This plate closes one end of a fuse link and carries the lug by which a standard handle pulls it. Datum: the body's axis, on the gasket face.

- Body end: 21 x 36 mm.
- A live copper knife carrying 100 A AC passes through: 6 mm thick, from 14.5 mm below the axis to 0.5 mm above, its lowest 5 mm narrowing to 2.4 mm. Its upper corners have 2 mm radii, its lower ones 1.2 mm.
- Screws of 2.9 mm at 6.5 mm right, 13.5 mm up, and 6.5 mm left, 13.5 mm down.
- Lug, by the standard: seat 20.5 mm up, neck 6 mm wide and 3 mm high, head 10 mm wide, top at 30.5 mm.
- The handle pulls or pushes with up to 125 N. An arc inside pushes outward with about 1,100 N.
- The base's contacts begin 5.5 mm outward of the datum face.

We need 100,000 a year, plus as many with a 4.9 mm sand-filling hole on the centreline, 7 mm up.

The plate forms a closed loop around a conductor with 100 A of alternating current. Steel would heat up there, so I use aluminium, 1.9 mm thick.

Plate and lug are one flat stamping. Below the lug the outline follows the body, then slopes in over 3 mm to the seat. All outer corners have 0.9 mm radii, which spares the punches. The knife's slot has 0.1 mm of play all round, and the 3.2 mm screw holes clear the 2.9 mm thread.

In a straight pull the neck sees only 125 / (6 x 1.9) = 11 MPa. A handle can also bend it sideways, so a bead 0.6 mm high runs up through the neck and stiffens it. It bulges outward, which leaves the gasket face without a bump.

The version with the sand hole comes from the same die, with one more punch fitted. That saves a second tool.

The model, in FreeCAD:

```python
"""End plate. Origin: on the body's axis, in the face on the gasket."""

import math

import FreeCAD as App
import Part
from FreeCAD import Vector

SHEET = 1.9
PUNCH_R = 0.9  # least corner radius of the stamped outlines
BLADE_T = 6
BLADE_H = 15
BLADE_Z = 35
EDGE_T, TAPER_H, BACK_R = 2.4, 5, 2
LUG_SEAT = 35
LUG_H = 10
LUG_W = 10
NECK_H = 3
NECK_W = 6
BEAD_L, BEAD_W, BEAD_H = 6, 1.9, 0.6
SHOULDER = 3
PLATE_HOLE = 3.2
SLOT_PLAY = 0.1
BODY_W = 21
BODY_H = 36
BODY_Z = 49.5
CORNER_Y, CORNER_Z = 6.5, 13.5  # screw holes, from the body's axis
PLUG_Z = 56.5
FILL_HOLE = 4.9  # only in the version with the sand hole
LUG_Z = BLADE_Z + LUG_SEAT - BODY_Z
BEAD_Z = LUG_Z + NECK_H / 2
PLATE_SCREWS = [(CORNER_Y, CORNER_Z), (-CORNER_Y, -CORNER_Z)]  # on a diagonal


def symmetric(*half):
    return [*half, *[(-x, y) for x, y in reversed(half)]]


BLADE_CORNERS = symmetric((EDGE_T / 2, 0), (BLADE_T / 2, TAPER_H), (BLADE_T / 2, BLADE_H))
PLATE_CORNERS = symmetric((BODY_W / 2, -BODY_H / 2), (BODY_W / 2, LUG_Z - SHOULDER), (BODY_W / 2 - SHOULDER, LUG_Z), (NECK_W / 2, LUG_Z),
                          (NECK_W / 2, LUG_Z + NECK_H), (LUG_W / 2, LUG_Z + NECK_H), (LUG_W / 2, LUG_Z + LUG_H))


def rounded_face(corners, radii):
    """Polygon with a radius for each corner; 0 leaves the corner sharp."""
    points = [Vector(x, y, 0) for x, y in corners]
    bends = []
    for i, (p, r) in enumerate(zip(points, radii)):
        a = (points[i - 1] - p).normalize()
        b = (points[(i + 1) % len(points)] - p).normalize()
        half = a.getAngle(b) / 2
        reach = r / math.tan(half)
        middle = p + (a + b).normalize() * (r / math.sin(half) - r)
        bends.append((p + a * reach, middle, p + b * reach))
    edges = []
    for i, (start, middle, end) in enumerate(bends):
        if radii[i]:
            edges.append(Part.Arc(start, middle, end).toShape())
        edges.append(Part.LineSegment(end, bends[(i + 1) % len(bends)][0]).toShape())
    return Part.Face(Part.Wire(edges))


def blade_section(play=0):
    """Round back and tapered lower edge. Origin: middle of that edge."""
    section = rounded_face(BLADE_CORNERS, [EDGE_T / 2, 0, BACK_R, BACK_R, 0, EDGE_T / 2])
    if play:
        section = section.makeOffset2D(play, join=2)  # sharp corners stay sharp
    return section


def make_bead():
    """Slot-shaped bead with 45 degree flanks, standing on z = 0."""
    reach = (BEAD_L - BEAD_W) / 2
    top = BEAD_W / 2
    foot = top + BEAD_H
    upper = Part.makeCone(foot, top, BEAD_H, Vector(0, BEAD_Z + reach, 0), Vector(0, 0, 1), 180)
    lower = upper.rotated(Vector(0, BEAD_Z, 0), Vector(0, 0, 1), 180)
    y = BEAD_Z - reach
    profile = Part.makePolygon([Vector(-foot, y, 0), Vector(foot, y, 0), Vector(top, y, BEAD_H),
                                Vector(-top, y, BEAD_H), Vector(-foot, y, 0)])
    middle = Part.Face(profile).extrude(Vector(0, 2 * reach, 0))
    return middle.multiFuse([upper, lower]).removeSplitter()


filler = False

plate = rounded_face(PLATE_CORNERS, [PUNCH_R] * len(PLATE_CORNERS)).extrude(Vector(0, 0, SHEET))
slot = blade_section(SLOT_PLAY).extrude(Vector(0, 0, SHEET))
plate = plate.cut(slot.translated(Vector(0, BLADE_Z - BODY_Z, 0)))
for x, y in PLATE_SCREWS:
    plate = plate.cut(Part.makeCylinder(PLATE_HOLE / 2, SHEET, Vector(x, y, 0)))
if filler:
    plate = plate.cut(Part.makeCylinder(FILL_HOLE / 2, SHEET, Vector(0, PLUG_Z - BODY_Z, 0)))

# a bead stiffens the lug's neck
bead = make_bead()
plate = plate.fuse(bead.translated(Vector(0, 0, SHEET))).cut(bead)

result = plate.removeSplitter()
Part.show(result)
```
